Bolts that hold down the drive of a wafer cassette washer pass through hollow beams. A sleeve round each bolt keeps it from squeezing the beam's thin walls together.

- The beam is a mild-steel square tube, 50 x 50 mm with 2.5 mm walls. The bolt crosses it from bottom to top, and the beam's holes will be drilled to suit the sleeve.
- The bolt is M10, with a flange of 22 mm diameter under its head. The flange must cover the sleeve's end.
- A flat base plate lies on the beam's upper face, so nothing may stand proud of either face.
- Clamping force: 20 kN, held for the machine's life, with a rotor turning at 300 rpm above.
- The sleeve must stay in the beam when the bolt is taken out.
- Four per machine, 120 a year.

The sleeve is a short column: it has to carry 20 kN between two faces 50 mm apart. I make it from S235 tube, which welds to the beam, and face it in the lathe to exactly 50 mm, so that the clamping force goes through it and not through the beam's walls.

The bore is 11 mm, the usual clearance for M10. The outside is 18 mm, which the bolt's 22 mm flange still covers. That leaves 159 mm² of steel, and 20,000 / 159 = 126 MPa, about half the yield.

Both ends have a 1.5 mm chamfer on the outside. It makes a groove for the weld to the beam's wall, so the bead can be dressed flush without being ground away, and the base plate lies flat. The filled groove also brings the end back to its full bearing width. Both ends are alike, so the sleeve can't go in the wrong way round.

The part in build123d (millimetres):

```python
"""Beam sleeve. Its chamfers take the welds, which are dressed flush."""

from build123d import *

TUBE = 50
SLEEVE_D = 18
SLEEVE_CHAMFER = 1.5
CLEAR = {3: 3.4, 4: 4.5, 5: 5.5, 6: 6.6, 8: 9, 10: 11, 16: 17.5}  # ISO 273, by the screw's size
ADD = Mode.ADD


def outline(points, mode=ADD):
    turn = sum(a[0] * b[1] - b[0] * a[1] for a, b in zip(points, [*points[1:], points[0]]))
    Polygon(*(points if turn > 0 else points[::-1]), align=None, mode=mode)


def turned(profile, mode=ADD):
    """Revolves a closed profile of (diameter, z) about the z axis."""
    with BuildSketch(Plane.XZ) as half:
        outline([(d / 2, z) for d, z in profile])
    revolve(half.sketch.faces(), Axis.Z, mode=mode)


end = [(CLEAR[10], 0), (SLEEVE_D - 2 * SLEEVE_CHAMFER, 0), (SLEEVE_D, SLEEVE_CHAMFER)]
with BuildPart() as part:
    turned(end + [(d, TUBE - z) for d, z in end[::-1]])

result = part.part
```
